- Houses a circuit board and the signal and air inlets at a robot's foot. Datum: the centre of its underside.
- Shelf: four M6 threads on 130 x 152.
- Board: 100 x 156, on four M3 standoffs, 20 high, at 20 and 92 toward the outer side, 72 either side.
- Robot side: eight M16 x 1.5 glands, height 66, in two rows 34 apart; 28 between neighbours in a row. Seven seal their cables and earth the screens; one takes an air hose.
- Outer side: three flanged inlets, height 70, 52 apart; 24 mm holes, four M4 each on 28 x 28.
- Lid: a flat sheet, 240 x 190, bedded in flange sealant, with four M5 on 220 x 170.
- Another box stands beside it: at most 205 wide.
- Grinding dust, splashes, electrical noise from motor cables.
- 800 a year.

Glands that earth cable screens need a metal wall, thick enough for threads. A sand casting in A356 gives that locally. At 800 a year the pattern pays, and it needs no costly die.

The box is 240 x 190 x 110, with 5 mm walls and an 8 mm floor. The walls have 1.2 degrees of draft and open toward the lid, so the inside leaves the mould without a loose core.

A raised pad on the robot side brings the wall to about 8 mm, for the glands' 6 mm threads. A second pad on the outer side gives the inlets a flat face. Pads that ended below the rim would stand 4 and 2 mm out beyond it as cast, and tear the sand as the pattern is drawn. So both run on up to the rim and widen toward it with the walls' 1.2 degrees, and the pattern draws in one piece. Milling takes 2 to 4 mm off them; the glands' pad then still stands 2 mm out past the lid, which does no harm. Only these pads, the rim and the openings are milled.

The lid's screws go into 16 mm corner posts inside the walls. The floor is tapped for the standoffs and drilled 6.6 for the shelf screws. These thick corners may shrink as they freeze, so the mould needs chills and risers there.

CAD program (CadQuery, mm):

```python
"""Resolver box."""

import math
import cadquery as cq

PITCH = {3: 0.5, 4: 0.7, 5: 0.8, 6: 1, 8: 1.25, 10: 1.5, 12: 1.75, 16: 2, 20: 2.5, 24: 3}
CLEAR = {3: 3.4, 4: 4.5, 5: 5.5, 6: 6.6, 8: 9, 10: 11, 12: 13.5, 16: 17.5, 24: 26}
STOCK = 3
DRAFT = 1.2


def top(z, x=0, y=0):
    return cq.Plane((x, y, z), (1, 0, 0), (0, 0, 1))


def under(z, x=0, y=0):
    return cq.Plane((x, y, z), (1, 0, 0), (0, 0, -1))


def rear(x, y=0, z=0):
    return cq.Plane((x, y, z), (0, 1, 0), (1, 0, 0))


def front(x, y=0, z=0):
    return cq.Plane((x, y, z), (0, 1, 0), (-1, 0, 0))


def tap_drill(d):
    return round(d - PITCH[d] + 0.001, 1)


def corners(length, width):
    return tuple((u * length / 2, v * width / 2) for u, v in ((1, 1), (-1, 1), (-1, -1), (1, -1)))


BOX_SIZE, BOX_WALL, BOX_FLOOR = (240, 190, 110), 5, 8
BOX_BOLTS = corners(130, 152)
LID_BOLTS = corners(BOX_SIZE[0] - 20, BOX_SIZE[1] - 20)
PAD_STOCK = 3.7  # at the rim; the draft leaves 2 at the pads' feet
GLAND_FACE, GLAND_PAD, GLAND_WALL = front(-BOX_SIZE[0] / 2 - 2, 0, 66), (116, 80), 9  # pads: width at the rim, height from foot to rim as cast
SIGNAL_ENTRIES = (-42, 17), (-14, 17), (-14, -17), (14, -17), (14, 17), (42, 17), (42, -17), (-42, -17)  # resolvers A1 to A6, valves, air
BOARD_X = 48
BOARD_BOLTS = tuple((x + 8, y) for x, y in corners(72, 144))
SOCKET_AT, SOCKET_PAD = rear(BOX_SIZE[0] / 2, 0, 70), (156, 73)
DATA_SOCKET_BOLTS = corners(28, 28)
INLETS = (0, 0), (52, 0), (-52, 0)  # data, valves, air
INLET_BOLTS = tuple((x + u, v) for x, _ in INLETS for u, v in DATA_SOCKET_BOLTS)


def oblong(length, width, radius):
    return cq.Sketch().rect(length, width).vertices().fillet(radius)


def drafted(plane, length, width, radius, depth):
    """A block with round corners that narrows by its draft away from a plane."""
    return cq.Workplane(plane).placeSketch(oblong(length, width, radius)).extrude(depth, taper=DRAFT)


def holes(face, spots, d, depth):
    """Like round holes, cut into a face."""
    return cq.Workplane(face).pushPoints(spots).circle(d / 2).extrude(-depth)


length, width, height = BOX_SIZE

# the pads run up to the rim and widen toward it, so that the pattern draws in one piece
socket_x = length / 2 + PAD_STOCK - 20
gland_x = -length / 2 - 2 - PAD_STOCK + 20
form = (
    drafted(under(height + 2), length, width, 14, height + 2)
    .union(drafted(under(height + 2, socket_x), 40, SOCKET_PAD[0], 3, SOCKET_PAD[1]))
    .union(drafted(under(height + 2, gland_x), 40, GLAND_PAD[0], 3, GLAND_PAD[1]))
)

# room inside, around the bosses of the lid bolts
boss = cq.Solid.makeCone(8 + height * math.tan(math.radians(DRAFT)), 8, height)
bosses = cq.Workplane(top(4)).pushPoints(LID_BOLTS).eachpoint(boss, True)
room = drafted(
    under(height + 3), length - 2 * BOX_WALL, width - 2 * BOX_WALL, 10, height + 3 - BOX_FLOOR
).cut(bosses)

# tapped hole for the lid, with the drill's point
core = tap_drill(5) / 2
drilled = 12 + 3 * PITCH[5]
lid_hole = (
    cq.Workplane("XZ")
    .polyline([
        (0, 0.5),
        (5 / 2, 0.5),
        (5 / 2, -12),
        (core, -12),
        (core, -drilled),
        (0, -drilled - core * math.tan(math.radians(90 - 140 / 2))),
    ])
    .close()
    .revolve(360, (0, 0, 0), (0, 1, 0))
)
lid_holes = cq.Workplane(top(height)).pushPoints(LID_BOLTS).eachpoint(lid_hole.val(), True)

result = (
    form.cut(room)
    # machined faces: lid, glands, sockets
    .cut(cq.Workplane(top(height)).rect(length + 16, width + 16).extrude(STOCK))
    .cut(cq.Workplane(GLAND_FACE).rect(GLAND_PAD[0] + 14, GLAND_PAD[1] + 20).extrude(PAD_STOCK + 1))
    .cut(cq.Workplane(SOCKET_AT).rect(184, 82).extrude(PAD_STOCK + 1))
    # lid and base
    .cut(lid_holes)
    .cut(holes(top(BOX_FLOOR), BOX_BOLTS, CLEAR[6], BOX_FLOOR))
    # sockets
    .cut(holes(SOCKET_AT, INLETS, 24, 12))
    .cut(holes(SOCKET_AT, INLET_BOLTS, 4, 10))
    # board
    .cut(holes(top(BOX_FLOOR, BOARD_X), BOARD_BOLTS, 3, BOX_FLOOR))
    # glands
    .cut(holes(GLAND_FACE, SIGNAL_ENTRIES, 16, GLAND_WALL))
)
```
